- Clamps the shoulder reducer of a robot arm to its iron casting, hides it from spatter and carries the shoulder's end stops.
- Datum: the casting's face. On it lies the reducer's flange, 197 mm across and 14 thick, with twelve holes for M6 on a 185 circle. Its body, 165.88 across, continues forward. The swinging arm's face is 77 mm from the datum.
- The casting leaves a recess of 207 mm diameter round the flange.
- Drive torque through the joint: 1500 N m peak.
- Two stop posts point outward, 53 mm from the datum and 85° apart. Each has a foot of 34 mm, a 22 mm pilot and an M12 screw, stands at a radius of 100 mm and takes 18.2 kN sideways, 19 mm above its foot.
- A lifting eye, M8, and a 3 mm gauge hole for the joint's zero.
- 300 a year.

All mating faces are round, so I turn a ring from C45 tube and drill it. It is 204 mm outside, fits the body with a bore of 166 and ends 76 mm from the datum, 1 mm short of the arm.

A shoulder presses on the flange. The M6 heads sit in counterbores with 34 mm of ring under them, so ring and flange make a 48 mm grip. At 13.2 kN each the screws hold 12 x 13.2 x 0.15 x 92.5 = 2200 N m by friction, for 1500 from the drive and 18.2 kN x 119 mm = 2170 from a stop post. The post also pushes the ring sideways, and with push and torque together friction gives way once the post takes 13 kN. The post's 18.2 kN therefore goes through the ring's bore into the reducer's body, once the ring has shifted by its 0.06 mm of play, and the screws' friction is left for the torque.

A 3 mm skirt hides the flange. It stays 0.5 mm off the flange's rim and off the casting, so that the whole clamp force goes through the flange.

Each stop post gets a flat 2 mm below the outside, wide enough for its 34 mm foot to bear fully. Behind it are 17 mm of steel: 3 for the pilot and 14 for the M12 thread. Four plain holes between the screws hold the ring on the mill.

The lifting eye gets a flat of 22 mm diameter, 1 mm below the outside. On the bare round the 20 mm collar of an M8 eye to DIN 580 would bear only on a line, with 0.5 mm of air under its edges. The thread runs right through the 18 mm of steel behind the flat, so that the eye's 13 mm shank goes fully home and ends 5 mm short of the bore. Such an eye carries 140 kg at most and the robot weighs about 200, so the robot must never hang from it: it is lifted by the fork tubes on its base, and NOT FOR LIFTING THE ROBOT is stamped into the ring beside the eye. The eye must come out before the arm moves: its ring, 36 mm across, can reach 51 mm from the datum, and the arm's stop lug sweeps over it from 47 mm outward. An M8 x 10 set screw, flush with the flat, then shuts the hole against spatter and ends 8 mm short of the bore.

The part in build123d (millimetres):

```python
"""Case 2, the ring on the shoulder reducer. z = 0 lies 31 mm in front of the casting's face, and +z points to the swinging arm."""

import math
from math import cos, radians, sin
from typing import NamedTuple
from build123d import *

ARM_LENGTH = 640  # axis 2 to axis 3
WRIST_X = 648  # along axis 4, from above axis 3 to the wrist centre
WIDE_FIT = 0.12
LEAD = 0.5  # lead-in chamfer
CLEAR = {3: 3.4, 4: 4.5, 5: 5.5, 6: 6.6, 8: 9, 10: 11, 12: 13.5}  # clearance holes
SINK = {3: 6.5, 4: 7.8, 5: 9.5, 6: 11, 8: 14.5, 10: 17.5, 12: 20}  # counterbores
ZERO_HOLE = (3, 4)  # H7, and depth: a pair stands across each joint, and takes the two pins of a gauge at the axis's zero


class Cycloid(NamedTuple):
    d: float
    flange: float  # its thickness
    spigot: float  # behind the flange
    body: float  # in front of it
    bolt_r: float
    bolts: int
    screw: int
    seat: float  # the flange's mounting face lies so far behind z = 0
    back: float  # so does the output's rear face, and the floors of its pockets lie as far in front
    face: float  # mounting face of the output
    output: float
    hub: float  # the output's diameter inside the housing
    bore: float  # through the middle
    link_r: float  # screws to the link: radius, degrees to each side of a pair's middle, thread, depth
    link_spread: float
    link_screw: int
    link_deep: float
    dowel_r: float
    module: float  # of the spur stage
    sun: int
    planet: int
    planet_w: float
    crank: float  # diameter of a planet's shaft
    pocket: float  # over each crank
    hollow: bool = False  # the planets lie behind the unit, round a hollow sun

    @property
    def front(self):
        return self.face - PILOT - 1


class Case(NamedTuple):
    """The ring that clamps a unit's flange, covers it, and carries the joint's stops."""
    unit: Cycloid
    d: float
    grip: float  # of ring and flange, under the screws' heads


RV_1 = Cycloid(234, 14, 200, 176, 110, 8, 8, 31, 34, 49, 150, 128, 36, 52, 10.5, 10, 21, 34, 1.25, 51, 30, 10, 15, 28, hollow=True)
RV_2 = Cycloid(197, 14, 160, 166, 92.5, 12, 6, 31, 34, 49, 150, 128, 36, 55, 11.5, 12, 21, 34, 1, 21, 60, 10, 15, 63)
RV_3 = Cycloid(159, 12, 126, 132, 74, 12, 5, 24, 27, 40, 114, 98, 28, 42, 11, 8, 15, 26.5, 1, 18, 42, 8, 12, 45)
CASE_1, CASE_2, CASE_3 = Case(RV_1, 240, 46), Case(RV_2, 204, 48), Case(RV_3, 168, 40)
PILOT = 3  # depth of a unit's output in its link
SKIRT_GAP = 0.5  # a case's skirt stays clear of the flange's rim and of the casting, so that the screws clamp the flange
REDUCER_1_Z, REDUCER_2_Y, REDUCER_3_Y = 287, 92, 19  # the planes between the discs
FOOT_T = 22
DECK_Z = REDUCER_1_Z - RV_1.face + PILOT
CONE = [(170, FOOT_T), (143, 130), (122, DECK_Z)]  # radius and height: root, waist, top
DOG, DOG_Z, DOG_FLAT, DOG_PITCH = (20, 60, 60), 243, 110, (42, 34)  # its body: thickness, width, height; its lower end; the floor of its slot
HUB_2 = (100, REDUCER_2_Y + RV_2.face - PILOT, 176)  # radius, inner and outer face
HUB_3 = (80, REDUCER_3_Y + RV_3.face - PILOT, 104)
BUFFER, BUSH, BUFFER_SCREW = (34, 24), (22, 3, 25, 4), 12  # sleeve: outside, length; bush: outside, depth of its pilot's seat, diameter and thickness of its collar
RANGE_2 = (-150, 85)
OVERRUN = 3
BUFFER_2_R, BUFFER_2_Y = CASE_2.d / 2 - 2, 114  # two stand out of case 2
LUG_FLARE = 17
BARREL_X = 281
COLLAR_R = 96
ROOT_X = 282
BOSS_5_R = 52
BOSS_5_Y = -34
WAVE_6_X = 85
RING_R = 66
FLANGE_D = 86
FLANGE_X = 116
TOOL_DEEP = 6
EAR = (35, -20, -33)  # radius and faces of the ear on unit 5
CUT = Mode.SUBTRACT
UP = (Align.CENTER, Align.CENTER, Align.MIN)


def along_x(y=0, z=0):
    """A plane whose normal is +x; its own x and y are y and z."""
    return Plane((0, y, z), x_dir=(0, 1, 0), z_dir=(1, 0, 0))


def along_y(x=0, z=0):
    """A plane whose normal is +y; its own x and y are x and -z."""
    return Plane((x, 0, z), x_dir=(1, 0, 0), z_dir=(0, 1, 0))


def polar(r, angle):
    return r * cos(radians(angle)), r * sin(radians(angle))


def circle_of(r, count, start=0):
    return [polar(r, start + 360 * k / count) for k in range(count)]


def spin(profile, on=Plane.XY, mode=Mode.ADD):
    """Revolves (radius, height) corners about the plane's normal; a third number rounds that corner."""
    with BuildSketch(mode=Mode.PRIVATE) as half:
        Polygon(*[p[:2] for p in profile], align=None)
        for r, h, radius in (p for p in profile if len(p) > 2):
            fillet(half.vertices().sort_by_distance((r, h, 0))[0], radius)
    upright = Plane(on.origin, x_dir=on.x_dir, z_dir=-on.y_dir)
    return revolve(upright * half.face(), Axis(on.origin, on.z_dir), mode=mode)


def rounds(d, start, end, on=Plane.XY, at=((0, 0),), mode=Mode.ADD):
    """Cylinders between two heights above a plane."""
    with Locations(on.offset(min(start, end))), Locations(*at):
        Cylinder(d / 2, abs(end - start), align=UP, mode=mode)


def holes(d, start, end, on=Plane.XY, at=((0, 0),)):
    rounds(d, start, end, on, at, CUT)


def prism(sketch, start, end, on=Plane.XY, mode=Mode.ADD, taper=0):
    """Extrudes a sketch between two heights above a plane."""
    return extrude([on.offset(start) * f for f in sketch.faces()], abs(end - start), dir=on.z_dir * math.copysign(1, end - start), taper=taper, mode=mode)


def oblong(w, h, r, at=((0, 0),)):
    with BuildSketch(mode=Mode.PRIVATE) as s:
        with Locations(*at):
            RectangleRounded(w, h, r)
    return s.sketch


def case_screws(r):
    return circle_of(r.bolt_r, r.bolts, 22.5 if r.bolts == 8 else 0)


def tooling_holes(r):
    """They hold a case on the mill's table."""
    return circle_of(r.bolt_r, 4, 45)


def radial(on, r, height, angle):
    """A plane on a cylinder about the normal of another, looking outward."""
    out = on.x_dir * cos(radians(angle)) + on.y_dir * sin(radians(angle))
    return Plane(on.origin + on.z_dir * height + out * r, x_dir=on.z_dir, z_dir=out)


def zero_holes(name):
    for at in ZERO_HOLES[name]:
        holes(ZERO_HOLE[0], 2, -ZERO_HOLE[1], at)


DOG_SCREWS = [(u * DOG_PITCH[0] / 2, DOG_Z + DOG[2] / 2 + v * DOG_PITCH[1] / 2) for u in (-1, 1) for v in (-1, 1)]
BUFFERS_2 = [radial(Plane.XY, BUFFER_2_R, BUFFER_2_Y - REDUCER_2_Y, end + way * (OVERRUN + LUG_FLARE) - 90) for end, way in zip(RANGE_2, (-1, 1))]  # on case 2
# The words stamped beside the eye, NOT FOR LIFTING THE ROBOT, are left undrawn
EYE, EYE_HOLE, EYE_FLAT = radial(Plane.XY, CASE_2.d / 2, 2, -75), (8, 20), (22, 1)  # on top of the shoulder, in case 2: thread and depth, through to the bore; diameter and depth of the flat under its collar
ZERO_HOLES = {
    "Base": [radial(Plane.XY, CONE[-1][0] + 1, DECK_Z - 8, 90)], "Case 1": [radial(Plane.XY, CASE_1.d / 2, RV_1.face - 12, -90)],
    "Case 2": [radial(Plane.XY, CASE_2.d / 2, RV_2.face - 12, -15)], "Case 3": [radial(Plane.XY, CASE_3.d / 2, RV_3.face - 12, 195)],
    "Lower arm": [radial(along_y(), HUB_2[0], HUB_2[1] + 8, 75), radial(along_y(ARM_LENGTH), HUB_3[0], HUB_3[1] + 8, 105)],
    "Elbow housing": [radial(along_x(), COLLAR_R, BARREL_X - 8, 225)],
    "Forearm": [radial(along_x(), COLLAR_R - 1, ROOT_X + 5, 225), radial(along_y(WRIST_X), BOSS_5_R, BOSS_5_Y - 3.5, -90)],
    "Wrist housing": [radial(along_y(), EAR[0], (EAR[1] + EAR[2]) / 2 + 1, -90), radial(along_x(), RING_R, WAVE_6_X - 8, 105)],
    "Tool flange": [radial(Plane.XY, FLANGE_D / 2, FLANGE_X - TOOL_DEEP - 3, 105)],
}


def buffer_seat(at, deep):
    holes(BUFFER[0] + 2, 0, 4, at)
    holes(BUSH[0], 0, -BUSH[1], at)
    holes(BUFFER_SCREW, 0, -deep, at)


def case_profile(c):
    """Half the section of a case: its bore is piloted on the unit's body, its shoulder bears on the flange."""
    r = c.unit
    end, shoulder, bore, rim = SKIRT_GAP - r.seat, r.flange - r.seat, r.body / 2, r.d / 2 + SKIRT_GAP
    return [(bore + LEAD, shoulder), (rim, shoulder), (rim, end), (c.d / 2 - LEAD, end), (c.d / 2, end + LEAD), (c.d / 2, r.front - 1), (c.d / 2 - 1, r.front),
            (bore + LEAD, r.front), (bore, r.front - LEAD), (bore, shoulder + LEAD)]


def dog_slot():
    """In the side of case 1, seen along x; its flanks take the blow."""
    return oblong(DOG[1] + WIDE_FIT, 2 * RV_1.face + 24, 8.5, [(0, 7)])


c = CASE_2
name = "Case 2"

r = c.unit
with BuildPart() as p:
    spin(case_profile(c))
    holes(CLEAR[r.screw], -r.seat, r.face, at=case_screws(r))
    holes(SINK[r.screw], c.grip - r.seat, r.face, at=case_screws(r))
    holes(CLEAR[6], -r.seat, r.face, at=tooling_holes(r))
    if c is CASE_1:
        prism(dog_slot(), -DOG_FLAT, -c.d, along_x(), CUT)
        holes(10, -DOG_FLAT, -DOG_FLAT + 20, along_x(), [(y, REDUCER_1_Z - z) for y, z in DOG_SCREWS])
    if c is CASE_2:
        for at in BUFFERS_2:
            buffer_seat(at, BUFFER_2_R - r.body / 2 + 1)
        holes(EYE_FLAT[0], 2, -EYE_FLAT[1], EYE)
        holes(EYE_HOLE[0], 0, -EYE_HOLE[1], EYE)
    zero_holes(name)

result = p.part
```
